- Datum: x from the centreline, y rearward from the rotors' middle, z from the ground; mm.
- Roofs a toy drone's battery bay, latches the pack, and keeps the power socket from dropping.
- Pack: 17 wide, z 8 to 15, y −14 to 23; slides in from the tail and may swell to 7.7 thick.
- Seats at z 15.8: four posts, 3.1 across with 1.1 pilot holes for 1.4 screws, at x ±10.9, y −3 and 16; two ledges at y 27, outside x ±8.9. The stop for the pack's foam pad, x ±5.5, y −17.2 to −16, ends there too.
- Socket: underside z 20, from y 28.3 back; its ears reach x ±7 at y 31.55 to 32.65.
- In a fall the pack pushes rearward with 9 N. A child's finger, up to 12 wide, releases it from the tail with under 3 N.
- Room: below z 19.8 in front of the socket; pillars stand in front of y −16.9 and outside x ±11.2 at y 5.
- 100,000 a year.

Roof, latch and socket support can be one ABS moulding, with no spring to buy. The plate is 1.2 mm thick, with lugs out to the four posts.

Two 1 mm slits free a tongue 6 mm wide, 19.5 mm from root to catch. Its square barb hangs 2.6 mm down, 1.8 mm over the pack's end. Lifting it takes 3 x 2,200 x 0.86 x 1.8/19.5³ = 1.4 N, at a strain of 3 x 1.2 x 1.8/(2 x 19.5²) = 0.9 %. Over a pack swollen to 7.7 the barb must rise 2.5 mm, which takes 1.9 N at 1.2 %.

The tongue's tip, 5.7 mm behind the catch, then rises 2.5 x (1 + 1.5 x 5.7/19.5) = 3.6 mm. So the top of the tongue's end slopes down to z 16.2 at the tip, which rises to z 19.8 and clears the socket by 0.2 mm. From z 16.6 it would strike the socket, 0.2 mm short of the lift it needs there. The slope leaves the tip 0.8 mm thick.

The pack pushes about 2.3 mm below the tongue's middle, which tends to lift it. Friction holds the square face down if its coefficient exceeds 1.5 x 2.3/19.5 = 0.18, so the 9 N needs a test.

Behind the barb a ramp lets the finger lift it, in a gap 12 mm wide. The barb is cored from above to keep its walls even. Two posts on the rails beside the gap end 0.1 mm under the socket's ears. The rails' ends are bevelled to lead the pack in.

The part in CadQuery (millimetres):

```python
"""Battery partition. Roofs the battery's bay and latches the pack with a sprung tongue; two posts keep the power socket up in its pocket."""

import math
import cadquery as cq

WALL = 1.0
BELLY = 7
BAY_HEIGHT = 7.8
CLEAR = 1.7
CELL = (17, 37, 7)
CELL_FRONT = -14
CELL_Z = BELLY + WALL
CELL_END = CELL_FRONT + CELL[1]
PAD_T = 3
PAD_SQUEEZE = 1
STOP_Y = CELL_FRONT - PAD_T + PAD_SQUEEZE
PARTITION_Z, PARTITION_T, PARTITION_Y, PARTITION_HALF = CELL_Z + BAY_HEIGHT, 1.2, (STOP_Y - 0.6, 30), 9.6
TONGUE_ROOT, TONGUE_W, TONGUE_SLIT, FINGER_ROOM = 3.5, 6, 1, 12
BARB_DEPTH, BARB_FLAT, BARB_RAMP, TAB_DROP = 2.6, 1.2, 4.5, 0.4  # a square catch, 1.8 over the pack's end; a finger lifts it by its ramp
PARTITION_SCREWS = [(x, y) for x in (-10.9, 10.9) for y in (-3, 16)]
SOCKET = (7.6, 8.5, 4.8)
SOCKET_Z = 22.4
EARS = (14, 1.1)
EARS_Y = 32.1


def tan(degrees):
    return math.tan(math.radians(degrees))


def rib(x0, x1, y0, y1, z0, z1, draft=0.5):
    """An upright post: this size at z0, and thicker by its draft toward z1."""
    g = abs(z1 - z0) * tan(draft)
    return (
        cq.Workplane("XY", origin=((x0 + x1) / 2, (y0 + y1) / 2, z1))
        .rect(x1 - x0 + 2 * g, y1 - y0 + 2 * g)
        .workplane(offset=z0 - z1)
        .rect(x1 - x0, y1 - y0)
        .loft(ruled=True)
    )


def across(profile, half):
    """A side profile (y, z) drawn out to both sides."""
    return cq.Workplane("YZ").polyline(profile).close().extrude(half, both=True)


def slab(width, y0, y1):
    """A piece of the partition's thickness, centred across."""
    return cq.Workplane("XY", origin=(0, (y0 + y1) / 2, PARTITION_Z)).rect(width, y1 - y0).extrude(PARTITION_T)


def barb_pocket():
    """Cores the barb out from above, and lowers its end to give it room under the socket."""
    near, low, top = CELL_END + PARTITION_T, PARTITION_Z - BARB_DEPTH + PARTITION_T + 0.2, PARTITION_Z + PARTITION_T
    tip = CELL_END + BARB_FLAT + BARB_RAMP
    hollow = across([(near, top), (near + 0.05, low), (near + 0.3, low), (tip, top - TAB_DROP + 0.1), (tip, top)], TONGUE_W / 2 - WALL)
    # the end's top falls by 0.8 at the tip, which clears the socket when a swollen pack lifts the tongue
    return hollow.union(across([(near, top), (tip + 0.5, top - TAB_DROP - 0.5), (tip + 1.5, top)], TONGUE_W / 2 + 0.5))


front, rear = PARTITION_Y
top, low, tip = PARTITION_Z + PARTITION_T, PARTITION_Z - BARB_DEPTH, CELL_END + BARB_FLAT + BARB_RAMP
gap, horn = FINGER_ROOM / 2, EARS_Y + EARS[1] / 2
base = cq.Workplane("XY", origin=(0, 0, PARTITION_Z))

screw_ears = (
    base.pushPoints([(0, y) for x, y in PARTITION_SCREWS if x > 0])
    .slot2D(2 * PARTITION_SCREWS[-1][0] + 4.2, 4.2)
    .extrude(PARTITION_T)
)
screw_holes = base.pushPoints(PARTITION_SCREWS).circle(CLEAR / 2).extrude(PARTITION_T)
slits = (
    base.pushPoints([(side * (TONGUE_W + TONGUE_SLIT) / 2, TONGUE_ROOT + 20) for side in (-1, 1)])
    .slot2D(40, TONGUE_SLIT, 90)
    .extrude(PARTITION_T)
)
plate = (
    slab(2 * PARTITION_HALF, front, rear).edges("|Z").fillet(1.5)
    .union(slab(FINGER_ROOM + 3, horn - 6, horn))
    .union(screw_ears)
    .cut(screw_holes)
    .cut(slab(13, -13, -6).edges("|Z").fillet(1.5))
    .cut(slab(FINGER_ROOM, CELL_END, CELL_END + 20).edges("|Z").fillet(1.5))
    .cut(slits)
    .union(slab(TONGUE_W, TONGUE_ROOT, tip))
)

barb = (
    across(
        [(CELL_END, PARTITION_Z), (CELL_END, low), (CELL_END + BARB_FLAT, low), (tip, PARTITION_Z - TAB_DROP), (tip, PARTITION_Z)],
        TONGUE_W / 2,
    )
    .edges("|X").edges(cq.selectors.NearestToPointSelector((0, CELL_END + BARB_FLAT, low))).fillet(2)
    .edges("|X").edges(cq.selectors.NearestToPointSelector((0, CELL_END, low))).fillet(0.3)
)
post = rib(gap + 0.1, gap + 1.2, horn - 1.9, horn - 0.1, SOCKET_Z - SOCKET[2] / 2 - 0.1, top)

result = (
    plate.union(barb)
    .cut(barb_pocket())
    .union(post)
    .union(post.mirror("YZ"))
    # the rails' ends lead the pack in
    .cut(across([(horn - 1.2, PARTITION_Z), (horn, PARTITION_Z + 0.5), (horn, PARTITION_Z)], PARTITION_HALF))
)
```
